- Four of these per charging dock, 4,000 a year, carry the front of a cabinet that overhangs the robot.
- They join two level steel cross rails, each 20 mm high, with 207 mm between their facing sides. The rear rail is fixed to the dock's masts; the front one has no other support.
- Positions: 118 and 220 mm to each side of the dock's middle. A 3 mm steel plate, 90 mm long, is welded to the outer side of each outermost one.
- The cabinet's lower edge is 1 mm above the rails, so nothing may rise above them. The robot's raised top passes 89 mm below.
- Load: people lean on the front rail with up to 1,000 N, and the cabinet rests on it with about 100 N more, both 222 mm from the rear rail's face, shared by the four.
- Indoors, with knocks and wet cleaning.

Each arm is a short cantilever from the rear rail. Box tube is the plain answer: sawn square, welded at both ends and powder coated with the dock. No holes or fittings are needed.

The section is 30 wide by 20 high with a 2 mm wall. At 20 mm it is flush with the rails above and below, so it stays under the cabinet and takes no room from the robot. Laying the 30 mm side flat gives long welds along the top and bottom. The top welds are ground flush with the rails, because the cabinet's edge passes 1 mm above them.

Leaning and the cabinet put 1,100 × 222 / 4 = 61 N m on each arm. The section modulus, less the rounded corners, is about 1,050 mm³, so the stress is 58 MPa, which leaves S235 a wide margin for harder knocks. The length is 207 mm, the distance between the rails.

CAD program (CadQuery, mm):

```python
"""Guard arm, drawn standing: its front rail end is at z = 270 and its rear rail end is at z = 477; its height lies along y."""

import cadquery as cq

DOCK_FRONT = 507
TUBE = 30
TUBE_T = 2
GUARD_Y = 240
GUARD_H = 20


def block(width, depth, z0, z1, radius):
    return (
        cq.Workplane("XY", origin=(0, 0, z0))
        .rect(width, depth)
        .extrude(z1 - z0)
        .edges("|Z")
        .fillet(radius)
    )


width = TUBE
depth = GUARD_H
z0 = GUARD_Y + TUBE
z1 = DOCK_FRONT - TUBE

bar = block(width, depth, z0, z1, radius=3).cut(
    block(width - 2 * TUBE_T, depth - 2 * TUBE_T, z0, z1, radius=1)
)

result = bar
```
